Three tubes join a photoresist pump to its replaceable filter, and each needs a nut that is undone by hand from outside the case, which makes 3,000 a year. The nut screws on a male M10 x 1 port and presses a 4 x 3 mm tube, widened to 5.25 mm outside, against the 30° nose of a sleeve inside it, at a liquid pressure of up to 0.2 MPa. Two of the ports are only 15 mm apart between axes, and each lies 7.5 mm from the edge of a window in the case wall, through which its nut's rear must slide back 12 mm to free the filter; drips of resist and its solvents reach the nuts.

Close port spacing decides the shape. The M10 thread and a 1.5 mm wall need 13 mm outside. A hexagon of that size would be 13 / cos 30° = 15 mm across its corners, so two of them could touch at 15 mm spacing. The nut is therefore round.

Its largest diameter is a 14.5 mm collar at the mouth, which leaves 0.5 mm between neighbours. The collar is 5.5 mm long and stays outside the case when the nut slides back. Only the 13 mm barrel enters the window, with 1 mm to spare at the edge.

A smooth collar couldn't be relied on to turn by hand. On PFA wet with resist, with a friction of about 0.1, a 40 N pinch on it gives only 2 x 0.1 x 40 x 7.25 = 58 N mm, too little to count on for squeezing the tube tight or for freeing a nut stuck by dried resist. About 96 N of thrust squeezes the tube to the 15 MPa at which PFA yields, and takes 96 x (0.16 + 0.54 + 0.39) = 105 N mm, for the pitch and for the friction in thread and cone.

The collar therefore has 12 lengthwise flutes, 2 mm wide and 0.65 mm deep, for the fingertips to push on. The same pinch, on about 12 x 5.5 mm of skin, presses with 0.6 MPa. On the sides of three flutes under finger and three under thumb that is 6 x 0.65 x 5.5 x 0.6 = 13 N, or 13 x 6.9 = 90 N mm more, and 148 N mm in all. Dried resist can hold harder than that; such a nut is first wetted with the resist's solvent.

The flutes are open toward the barrel, so that they leave the mould. They keep the 14.5 mm diameter, leave 1.05 mm of wall round the mouth, and also hold the nut while the mould's threaded core unscrews from it.

Inside the collar, a plain 11 mm mouth guides the nut onto the port before the thread starts. The thread is 13.5 mm long, which spreads the load in a soft plastic. At the far end a 30° cone presses on the tube, and a 4.2 mm hole lets the tube through.

PFA withstands the solvents and, unlike PTFE, can be injection-moulded, so thread and cone come from the mould. The walls have 0.5° of draft.

The part in build123d (millimetres):

```python
"""Filter nut."""

from math import radians, tan
from build123d import *

DRAFT = 0.5
ROOT_R = 0.5

class FilterFitting:
    """4 x 3 tube, M10 x 1."""
    tube, tube_bore, thread, pitch, nut_l, nut_end = 4, 3, 10, 1, 22, 1.5


NOSE_ANGLE = 30
NUT_SEAT_Z = -0.7
NUT_FLOOR_Z = -0.3
NUT_PLAY = 0.2
FILTER_NUT_D, FILTER_COLLAR_D, FILTER_COLLAR_L, FILTER_MOUTH_D, FILTER_TAIL_D, FILTER_TAIL_L = 13, 14.5, 5.5, 11, 11.5, 2.5
FLUTE_COUNT, FLUTE_R, FLUTE_DEPTH = 12, 1.15, 0.65  # round flutes, 2 wide at the collar's surface


def half_section(points, plane=Plane.XZ, rounds=()):
    """The half section of a round piece from (radius, height) corners; a third item is the centre of an arc that ends there; rounds are (corner, radius)."""
    with BuildSketch(plane) as section:
        with BuildLine():
            for start, end in zip(points, [*points[1:], points[0]]):
                if len(end) == 2:
                    Line(start[:2], end)
                else:
                    first, last = Vector(start[:2]) - end[2], Vector(end[:2]) - end[2]
                    ThreePointArc(start[:2], (first + last).normalized() * first.length + end[2], end[:2])
        make_face()
        for corner, radius in rounds:
            fillet(section.vertices().sort_by_distance(corner)[0], radius)
    return section.sketch


def solid_section(outline, plane=Plane.XZ, rounds=()):
    """The half section between an outline and the axis."""
    return half_section([(0, outline[0][1]), *outline, (0, outline[-1][1])], plane, rounds)


def lean(height):
    """What a moulded wall of this height loses to draft."""
    return height * tan(radians(DRAFT))


def on_shoulder(fitting, d):
    """The (radius, height) at which the outside of the widening tube, where the nut bears, has grown to diameter d."""
    return d / 2, (fitting.tube - fitting.tube_bore) / 2 * tan(radians(NOSE_ANGLE / 2)) + (fitting.tube - d) / 2 / tan(radians(NOSE_ANGLE))


def nut_hollow(fitting, *mouth):
    """The half section of the room in a nut: the bore for the tube, the cone that bears on it, the thread, then the corners of the mouth."""
    throat, corner = on_shoulder(fitting, fitting.tube + NUT_PLAY), (fitting.thread / 2, NUT_FLOOR_Z)
    cone = (throat[0] + (throat[1] - NUT_SEAT_Z) * tan(radians(NOSE_ANGLE)), NUT_SEAT_Z)
    return solid_section([(throat[0] + lean(fitting.nut_end), fitting.nut_end), throat, cone, corner, *mouth], rounds=[(corner, ROOT_R)])


fitting, r = FilterFitting, FILTER_NUT_D / 2
mouth, tail_z = fitting.nut_end - fitting.nut_l, fitting.nut_end - FILTER_TAIL_L
collar_z, mouth_r = mouth + FILTER_COLLAR_L, FILTER_MOUTH_D / 2
steps = [(FILTER_COLLAR_D / 2 - lean(FILTER_COLLAR_L), collar_z), (r, collar_z + 1), (r - lean(tail_z - collar_z), tail_z - 0.5),
         (FILTER_TAIL_D / 2 + lean(FILTER_TAIL_L), tail_z)]
end = (FILTER_TAIL_D / 2, fitting.nut_end)
with BuildPart() as nut:
    revolve(solid_section([(FILTER_COLLAR_D / 2, mouth), *steps, end], rounds=[*[(step, ROOT_R) for step in steps], (end, 1)]), Axis.Z)
    revolve(nut_hollow(fitting, (fitting.thread / 2, collar_z), (mouth_r, collar_z - fitting.pitch), (mouth_r + lean(FILTER_COLLAR_L), mouth)), Axis.Z, mode=Mode.SUBTRACT)
    # flutes for the fingers, which widen with the draft and run out above the barrel
    flute_l = FILTER_COLLAR_L + 2
    with Locations((0, 0, mouth)), PolarLocations(FILTER_COLLAR_D / 2 - FLUTE_DEPTH + FLUTE_R, FLUTE_COUNT, 180 / FLUTE_COUNT):
        Cone(FLUTE_R, FLUTE_R + lean(flute_l), flute_l, align=(Align.CENTER, Align.CENTER, Align.MIN), mode=Mode.SUBTRACT)

result = nut.part
```
